The undriven wheel of a rail carriage turns together with its axle, and an encoder on the axle's end measures travel. Design that axle, 24 a year.

Datum is the wheel's middle. The wheel is 90 mm wide with a 65 mm bore, pressed on and keyed (18 x 11 x 70 key). Two bearing units of 60 mm bore are centred 85 mm to either side; their inner rings reach from 60 to 125 mm. On the outer side a hollow encoder of 30 mm bore clamps on between 134 and 179 mm. The wheel carries up to 35 kN, rolling at 10 m/min, in a damp hall. The wheel must not be able to shift toward the inner bearing.

Because the axle turns under a steady load, its bending reverses every turn. 35 kN midway between bearings 170 mm apart gives 1.49 kN m, or 55 MPa on 65 mm, before allowing for the keyway and press fit. C45 suits that, and each shoulder has a 1 mm radius.

The steps follow the order of assembly. An 80 mm collar from 45 to 60 mm on the inner side stops the wheel on one face and the bearing ring on the other. The wheel is pressed on from the encoder end, over a 60 mm journal that passes freely through its bore. The 65 mm seat is 0.09 mm oversize and runs on to 60 mm, where its shoulder locates the outer bearing ring.

A 30 mm end, 52 mm long, takes the encoder. Overall length is 312 mm. The axle is turned, its seats ground and the key seat milled.

The part in build123d (millimetres):

```python
"""Idler axle."""

from functools import cache
from build123d import *

SLIP = 0.02
PRESS = 0.09
CHAMFER = 1
ROOT = 1
KEYS = {30: (8, 7, 4), 45: (14, 9, 5.5), 50: (14, 9, 5.5), 55: (16, 10, 6), 60: (18, 11, 7), 65: (18, 11, 7)}  # DIN 6885: width, height, depth in the shaft
PILLOW_RING = (-25, 40)
JOURNAL = 60
WHEEL_W = 90
WHEEL_BORE = 65
PILLOW_X, JOURNAL_END, COLLAR_D = 85, 130, 80
ENCODER_BORE = 30
ENCODER_L = 44
SEAT = PILLOW_X + PILLOW_RING[0]
AXLE_STEPS = (-JOURNAL_END, (JOURNAL - SLIP, -SEAT), (COLLAR_D, -WHEEL_W / 2), (WHEEL_BORE + PRESS, SEAT), (JOURNAL - SLIP, JOURNAL_END))
IDLER_AXLE_STEPS = (*AXLE_STEPS, (ENCODER_BORE - SLIP, JOURNAL_END + ENCODER_L + 8))
WHEEL_KEY = (WHEEL_BORE, 70, 0)
CUT = Mode.SUBTRACT


def turned(steps):
    """A stepped round with chamfered edges and a radius at each shoulder."""
    ends, radii = [steps[0], *(z for _, z in steps[1:])], [0, *(d / 2 for d, _ in steps[1:]), 0]
    corners = list(zip(ends, radii, radii[1:]))
    with BuildSketch(Plane.XZ, mode=Mode.PRIVATE) as outline:
        Polygon(*[(r, z) for z, a, b in corners for r in (a, b)], align=None)
        for z, a, b in corners:
            chamfer(outline.vertices().sort_by_distance((max(a, b), z))[0], CHAMFER)
            if min(a, b):
                fillet(outline.vertices().sort_by_distance((min(a, b), z))[0], ROOT)
    revolve(outline.sketch, Axis.Z)


def key(d, length, middle=0, mode=Mode.ADD, size=None):
    """A round-ended key on the +x side of a shaft along z, or its seat."""
    width, height, depth = size or KEYS[d]
    with BuildSketch(Plane((d / 2 - depth, 0, middle), (0, 0, 1), (1, 0, 0)), mode=Mode.PRIVATE) as outline:
        SlotOverall(length, width)
    extrude(outline.sketch, height, mode=mode)


@cache
def make_idler_axle():
    with BuildPart() as p:
        turned(IDLER_AXLE_STEPS)
        key(*WHEEL_KEY, mode=CUT)
    return p.part


result = make_idler_axle()
```
